- Clamps a towing band to a torch carriage by hand. A second screw, on the band's other edge, shares the work.
- Datum: the front face of the carriage plate.
- Behind it, in order: the plate, 10 thick with a 6.6 hole; the band, 0.2; a jaw, 10 thick with an M6 thread. Nothing may stand out behind the jaw.
- In front: a lifter housing runs beside the screw. Its side is 10 from the screw's axis; its front is 97 from the datum.
- Knob: 32 across, with an M6 bush 12 deep, fixed with thread lock. Fingers need 25 behind it.
- A hand gives about 1.5 N·m. The band pulls with up to 120 N.
- Bare hands, sparks, no upkeep. 120 a year.

The knob's radius of 16 won't fit beside a housing only 10 away, so it has to stand in front of it. That sets the length: a 125 shank puts the knob 28 in front of the housing.

The shank is 12 thick. It passes the housing's side with 4 to spare, and its end forms the shoulder that presses on the plate round the 6.6 hole.

Beyond the shoulder an M6 end reaches 20, through the plate and past the band's edge into the jaw, and stops 0.2 short of the jaw's back. At the front a 10 long M6 stud takes the knob. It needs the thread lock: the same hand tightens both threads, so without it the knob could come off its stud when the clamp is undone.

At 1.5 N·m the screw pulls about 1.5 / (0.2 x 0.006) = 1,250 N, or 62 MPa in the thread. With friction of 0.15 on both faces of the band that holds 375 N against 120.

I turn it from 303 stainless bar, which cuts freely and needs no coating that hands would wear off.

The model, in CadQuery:

```python
"""Hand screw."""

import cadquery as cq

CARRIAGE_T = 10
JAW_T = 10
HAND_SCREW_L = 125
HAND_SCREW_D = 12
KNOB_STUD = 10


def turned(profile):
    """A solid of revolution about z, from (radius, z) points."""
    return cq.Workplane("XZ").polyline(profile).close().revolve(360, (0, 0), (0, 1))


HAND_THREAD = CARRIAGE_T + JAW_T

r, top = HAND_SCREW_D / 2, HAND_SCREW_L + KNOB_STUD

result = turned([(0, -HAND_THREAD), (2.4, -HAND_THREAD), (3, 0.6 - HAND_THREAD), (3, 0), (r, 0), (r, HAND_SCREW_L), (3, HAND_SCREW_L), (3, top - 0.6), (2.4, top), (0, top)])
```
